Four plain bearings carry the tilt hinge of a glass lifter, two on each of its two pins, which makes 320 a year. Each sits in a 24 mm hole through a 9.5 mm steel ear, on a fixed pin of 19.9 mm, and faces a steel fork plate 2.5 mm from the ear; it must also keep ear and fork from rubbing when the load sways sideways. The pin presses with up to 2.3 kN while the ear swings 90 degrees in about 40 s, in rain and site dust, with little care.

Slow swinging under load, with dirt and scarce grease, suits a plain bronze bearing. Phosphor bronze also won't rust onto the pin. At 320 a year it is turned from bar.

A flange takes the sideways contact. It is 32 mm across and 1.8 mm thick, which fills most of the 2.5 mm beside the ear and leaves 0.7 mm of play. The body is 9.03 mm long, half a millimetre shorter than the ear is thick, so it can't stand out on the far side.

Outside, the body is 24.05 mm and presses into the hole. The bore is made 20 mm; pressing in takes up about half of the 0.1 mm clearance on the pin. Over 10.2 mm of bearing length the pressure is 2,300 / (19.9 x 10.2) = 11 MPa, moderate for bronze at this speed. Chamfers at both ends of the bore let the pin enter.

CAD program (OpenSCAD, mm):

```openscad
// Hinge bush.

$fn = 96;

T10 = 9.53;
PRESS = 0.05;
HINGE_D = 20;
HINGE_BUSH_D = 24;
HINGE_FLANGE_D = 32;
BUSH_FLANGE = 1.8;

BUSH_L = T10 - 0.5;
bore = HINGE_D;
seat = HINGE_BUSH_D;
flange = HINGE_FLANGE_D;

r = (seat + PRESS) / 2;

rotate_extrude()
    polygon([
        [bore / 2 + 0.3, BUSH_L],
        [r - 0.4, BUSH_L],
        [r, BUSH_L - 1],
        [r, 0],
        [flange / 2, 0],
        [flange / 2, -BUSH_FLANGE],
        [bore / 2 + 0.3, -BUSH_FLANGE],
        [bore / 2, 0.3 - BUSH_FLANGE],
        [bore / 2, BUSH_L - 0.3]
    ]);
```
